A child opens this door under a toy quadcopter at every charge. Datum: craft centre, z up from the floor, tail at +x (mm).

- Closes a box at z 13: 37 long in x, corners at y ±21.8, flanks hollowed to ±19.2. Bottom no lower than z 7.
- Hinge pin 1.1, along y at x 19.8, z 13, ending at y 10.7. Body's lugs, radius 1.5, at |y| 7 to 9, run up the tail from the pin, with their outer face at x 21.4 at z 17.5; between them the body's wall is recessed to x 18.1. Opens 180° and stops there.
- Body's ledge for a catch: edge x -16.35, top z 14.1, 10 wide. Free space behind it to the wall of the cell's tray at x -11.75, and up to z 22.
- Cell, 7.4 g with connector: underside z 11.1, 20.5 x 32, centred at x 0.85; it may swell slightly. Connector: underside z 12.3, x 14.65.
- Must hold the cell in a 1 m/s bump (4 mJ), yet open by fingertip under 10 N.
- 200,000 a year.

The catch sets the shape. Its barb overlaps the ledge by 0.75 mm, and a straight finger from the door's floor, 5.3 mm high and 1.1 mm thick, would strain about 4.4 %. I use the height behind the ledge instead: a hairpin 9 mm wide rises to z 20.5 and comes down to a press pad that meets the sloping nose at its top and stands about 0.8 mm proud of it near the bottom. The barb sits 0.3 mm above the ledge, because it dips as it swings back. Opening force is to be tested.

ABS, injection moulded with 0.9 mm walls, gives spring and door in one piece. Each hinge knuckle is a cup under the pin beside a hood over it, so the mould halves form the bore without a side core. Only the barb needs a slide.

Ribs stop 0.4 mm below the cell, leaving room for swelling. Heels under the hinge notches rest on the lugs at 180°, and a small stop beyond the pin's end keeps it from wandering out that way.

CAD program (CadQuery, mm):

```python
"""Battery door."""

import math
import cadquery as cq

SEAM = 25.5                           # height of the joint between the shells
WALL = 0.9
FLAT = 1
STOUT = 1.25
DRAFT = 1
SHUT_OFF = 3
DOOR_Z, DOOR_RIM = 8.2, 13
BOX = [(DOOR_Z, 16.9, 18.8, 19.8), (DOOR_RIM, 18.5, 19.2, 21.8), (SEAM, 18.9, 19.5, 26.5)]
BOX_CORNER, BOX_SIDE = 2.2, 1.1       # the second makes up for the lean of the sides
HINGE_X = 19.8
KNUCKLE_R = 1.5
LUG_Y = 7
LUG_W = 2
HINGE_PLAY = 0.2
RECESS_X = 18.1
CUP_W, HOOD_W, KNUCKLE_BORE = 1.3, 1.2, 1.25                         # each knuckle of the door: a cup under the pin beside a hood over it
KNUCKLE_W, PIN_STOP_Y, PIN_STOP_W, PIN_STOP_R = CUP_W + HOOD_W, 10.9, 1.8, 1.1
KNUCKLE_Y = LUG_Y - HINGE_PLAY - KNUCKLE_W / 2
NOTCH_DEPTH = 2.8
HEEL_Z = 8.5
DOOR_RIB_Z, DOOR_RIB_Y, DOOR_OUTER_RIB_Y = 10.7, 4.4, 12             # 0.4 under the cell, which may swell
LATCH_W, LATCH_ROOT, LATCH_SLIT, DISH_R, DISH_DEPTH, NAIL_NOTCH_R = 13, -13.1, 0.7, 7.2, 1.5, 1.7
LATCH_X, LATCH_TOP, LATCH_T, SPRING_W = -16.25, 20.5, 1.1, 9         # the catch's hairpin spring
BARB_Z = 14.4
BARB = 0.85
PRESS_PAD_Z = DOOR_RIM - 0.4
DOOR_PAD_X, DOOR_PAD_Y, DOOR_PAD_D, DOOR_PAD_H = 14.8, 17.2, 3.2, 0.3
CELL_W = 20.5
CELL_H = 7.3
CELL_X = 0.85
CELL_Z = 11.1
FOAM_T = 1.5
FOAM_SQUEEZE = 0.5
BAY_W = CELL_W + FOAM_T - FOAM_SQUEEZE
BAY_X = CELL_X - (FOAM_T - FOAM_SQUEEZE) / 2
BAY_TOP = CELL_Z + CELL_H
SOCKET_L = 9
SOCKET_W = 6
PLUG_OUT = 3
CUBBY_X0, CUBBY_X1 = BAY_X + BAY_W / 2 + STOUT + 0.05, RECESS_X - STOUT + 0.05   # the connector lies on edge in a cubby behind the cell
MATED_L, PLUG_X, PLUG_Z = SOCKET_L + PLUG_OUT, (CUBBY_X0 + CUBBY_X1) / 2, BAY_TOP - SOCKET_W / 2 - 0.1


def tan(degrees):
    return math.tan(math.radians(degrees))


def post(d, z0, z1, draft=DRAFT):
    """A round post or core pin, d across at z0, that widens toward z1."""
    profile = [(0, z0), (d / 2, z0), (d / 2 + abs(z1 - z0) * tan(draft), z1), (0, z1)]
    return cq.Workplane("XZ").polyline(profile).close().revolve(360, (0, 0, 0), (0, 1, 0))


def pad(length, width, z0, z1, draft=DRAFT, x=0.0, y=0.0):
    """A block, length by width at z0, that widens toward z1."""
    grow = abs(z1 - z0) * tan(draft)
    return (
        cq.Workplane("XY", origin=(x, y, z0))
        .rect(length, width)
        .workplane(offset=z1 - z0)
        .rect(length + 2 * grow, width + 2 * grow)
        .loft(ruled=True)
    )


def pair(body, y):
    """Two copies of a body, moved by y and by -y."""
    return body.translate((0, y, 0)).union(body.translate((0, -y, 0)))


def battery_box(rows, inset):
    """The box between two rows of BOX, less inset at its sides: straight ends, hollow flanks, round corners."""
    outlines = []
    for z, x, waist, y in rows:
        outline = (
            cq.Workplane("XY", origin=(0, 0, z))
            .moveTo(x, -y)
            .lineTo(x, y)
            .threePointArc((0, waist), (-x, y))
            .lineTo(-x, -y)
            .threePointArc((0, -waist), (x, -y))
            .close()
            .val()
        )
        outline = outline.fillet2D(BOX_CORNER, outline.Vertices())
        if inset:
            outline = outline.offset2D(-inset)[0]
        outlines.append(outline)
    return cq.Workplane(obj=cq.Solid.makeLoft(outlines, True))


def hinge_rod(d, length, y=0.0):
    """A round along the hinge, with its middle at y."""
    return cq.Workplane("XZ", origin=(HINGE_X, y + length / 2, DOOR_RIM)).circle(d / 2).extrude(length)


def hinge_eye(r, start, *points):
    """The outline of an eye: a round about the hinge, from start degrees over its top to its front, closed through points."""
    angle = math.radians(start)
    return (
        cq.Workplane("XZ")
        .moveTo(HINGE_X + r * math.cos(angle), DOOR_RIM + r * math.sin(angle))
        .threePointArc((HINGE_X, DOOR_RIM + r), (HINGE_X - r, DOOR_RIM))
        .polyline(points, includeCurrent=True)
        .close()
    )


def door_dish(inset=0.0):
    """The thumb dish behind the catch, inset deeper."""
    ball_r = (DISH_R ** 2 + DISH_DEPTH ** 2) / (2 * DISH_DEPTH)
    return (
        cq.Workplane("XZ", origin=(LATCH_ROOT, 0, DOOR_Z + DISH_DEPTH - ball_r))
        .sphere(ball_r + inset)
        .intersect(pad(20, 30, DOOR_Z + 4, DOOR_Z - 1, SHUT_OFF, x=LATCH_ROOT + 10 - inset))
    )


def door_body(inset):
    """The door's solid body, less inset at its sides and floor."""
    body = battery_box(BOX[:2], inset * BOX_SIDE)
    if inset:
        body = body.cut(cq.Workplane("XY").box(60, 60, DOOR_Z + inset, centered=(True, True, False)))
    return body.cut(door_dish(inset))


def latch_gap():
    """The gap in the door's nose in which the catch's pad moves."""
    return pad(8, LATCH_W + 2 * LATCH_SLIT, DOOR_RIM + 1, DOOR_Z - 0.5, x=LATCH_ROOT - 3.95)


def hairpin(inset):
    """The catch's spring as a filled arch, less inset at its front, top and back."""
    front, rear, foot = LATCH_X + inset, LATCH_ROOT + LATCH_T - inset, DOOR_Z + WALL / 2 - inset
    r = (rear - front) / 2 - 0.1
    middle, top = (front + rear) / 2, LATCH_TOP - inset
    return (
        cq.Workplane("XZ")
        .moveTo(middle + r, top - r)
        .threePointArc((middle, top), (middle - r, top - r))
        .lineTo(front, PRESS_PAD_Z - 0.5)
        .lineTo(front - 0.1 * bool(inset), foot)
        .lineTo(rear + 0.1, foot)
        .close()
        .extrude(SPRING_W, both=True)
        .intersect(pad(20, SPRING_W - 0.2, LATCH_TOP + 1, 0, x=LATCH_X))
    )


def press_pad():
    """The catch's lower end, in the gap in the door's nose, where a fingertip presses it back."""
    nose, back = -BOX[1][1], LATCH_X + LATCH_T
    return (
        cq.Workplane("XZ")
        .polyline([(nose + 0.1, PRESS_PAD_Z), (nose + 0.6, DOOR_Z + 0.7), (-BOX[0][1], DOOR_Z), (back - 0.7, DOOR_Z), (back + 0.03, PRESS_PAD_Z - 1), (back + 0.05, PRESS_PAD_Z)])
        .close()
        .extrude(LATCH_W, both=True)
        .intersect(pad(20, LATCH_W - 0.3, DOOR_Z - 1, DOOR_RIM, x=LATCH_X))
    )


def catch():
    """A hairpin spring that rises from the dish and comes down to its pad. Under a load on the door it leans on the tray, and its barb swings further over the ledge."""
    barb = (
        cq.Workplane("XZ")
        .polyline([(LATCH_X - BARB, BARB_Z), (LATCH_X + 0.5, BARB_Z), (LATCH_X + 0.5, BARB_Z + 2.6), (LATCH_X - BARB + 0.02, BARB_Z + 0.4)])
        .close()
        .extrude(SPRING_W / 2 - 0.2, both=True)
    )
    return (
        hairpin(0)
        .cut(hairpin(LATCH_T))
        .cut(pad(8, LATCH_W, PRESS_PAD_Z - 0.2, 0, 0, x=LATCH_ROOT - 5))
        .cut(pad(8, LATCH_W, DOOR_Z + DISH_DEPTH + 0.2, 0, 0, x=LATCH_ROOT))
        .union(barb)
        .union(press_pad())
    )


def hinge_notches(floor):
    """The room for the shell's lugs in the door's rear wall."""
    return pair(pad(7, LUG_W + 0.4, floor, DOOR_RIM + 1, SHUT_OFF, x=HINGE_X), LUG_Y + LUG_W / 2)


def knuckle_slots(way):
    """What opens the knuckles' cups upward (1) or their hoods downward (-1), so that the mould's halves core the bore."""
    width = (CUP_W if way > 0 else HOOD_W) + 0.5
    middle = KNUCKLE_Y + (CUP_W - HOOD_W) / 2 - way * width / 2
    slot = hinge_rod(KNUCKLE_BORE, width).union(pad(KNUCKLE_BORE, width, DOOR_RIM, DOOR_RIM + way * 5, x=HINGE_X))
    return pair(slot, middle)


notch_z, floor_z, gusset_x = DOOR_RIM - NOTCH_DEPTH, DOOR_Z + WALL / 2, CUBBY_X1 - 0.8
nail_notch = post(2 * NAIL_NOTCH_R, DOOR_Z + DISH_DEPTH + 0.3, DOOR_Z, SHUT_OFF).translate((LATCH_ROOT - 0.3, 0, 0))
part = door_body(0).cut(door_body(WALL)).cut(latch_gap()).union(catch()).cut(nail_notch)

# The hinge: notches for the shell's lugs, a heel under each that stops the open door, two knuckles on gussets, and a stop for the pin
heel = (
    cq.Workplane("XZ")
    .polyline([(HINGE_X - KNUCKLE_R - 0.08, HEEL_Z), (HINGE_X - KNUCKLE_R - 0.3, notch_z + 0.1), (BOX[0][1], notch_z + 0.1), (BOX[0][1] - 0.3, DOOR_Z + 0.1)])
    .close()
    .extrude(LUG_W / 2 + 0.3, both=True)
)
part = part.union(pair(heel, LUG_Y + LUG_W / 2)).cut(hinge_notches(notch_z))
knuckle = hinge_eye(
    KNUCKLE_R + 0.05, -35, (gusset_x + 0.1, DOOR_RIB_Z + 0.8), (gusset_x, floor_z), (BOX[0][1] + 0.2, floor_z)
).extrude(KNUCKLE_W / 2, both=True)
part = part.union(pair(knuckle, KNUCKLE_Y)).cut(knuckle_slots(1)).cut(knuckle_slots(-1))
pin_stop = hinge_eye(
    PIN_STOP_R, -45, (BOX[1][1] - 0.5, DOOR_RIM - 0.2), (BOX[0][1] + 0.3, notch_z)
).extrude(-PIN_STOP_W)
part = part.union(pin_stop.translate((0, PIN_STOP_Y, 0)))

# Two ribs run from the gussets to the spring's root; they and two more keep the cell in, a fifth the connector
rib = pad(gusset_x - LATCH_ROOT, FLAT, DOOR_RIB_Z, DOOR_Z + WALL, x=(gusset_x + LATCH_ROOT) / 2 + 0.6)
outer_rib = pad(CELL_W - 7, FLAT, DOOR_RIB_Z, floor_z, x=CELL_X)
part = (
    part.union(pair(rib, DOOR_RIB_Y))
    .union(pair(outer_rib, DOOR_OUTER_RIB_Y))
    .union(pad(FLAT, MATED_L / 3, PLUG_Z - SOCKET_W / 2 - 0.3, floor_z, x=PLUG_X))
    .cut(door_dish())
)
for x in (-DOOR_PAD_X, DOOR_PAD_X):
    door_pad = post(DOOR_PAD_D, DOOR_Z - DOOR_PAD_H, DOOR_Z, 20).translate((x, 0, 0))
    part = part.union(pair(door_pad, DOOR_PAD_Y))

result = part
```
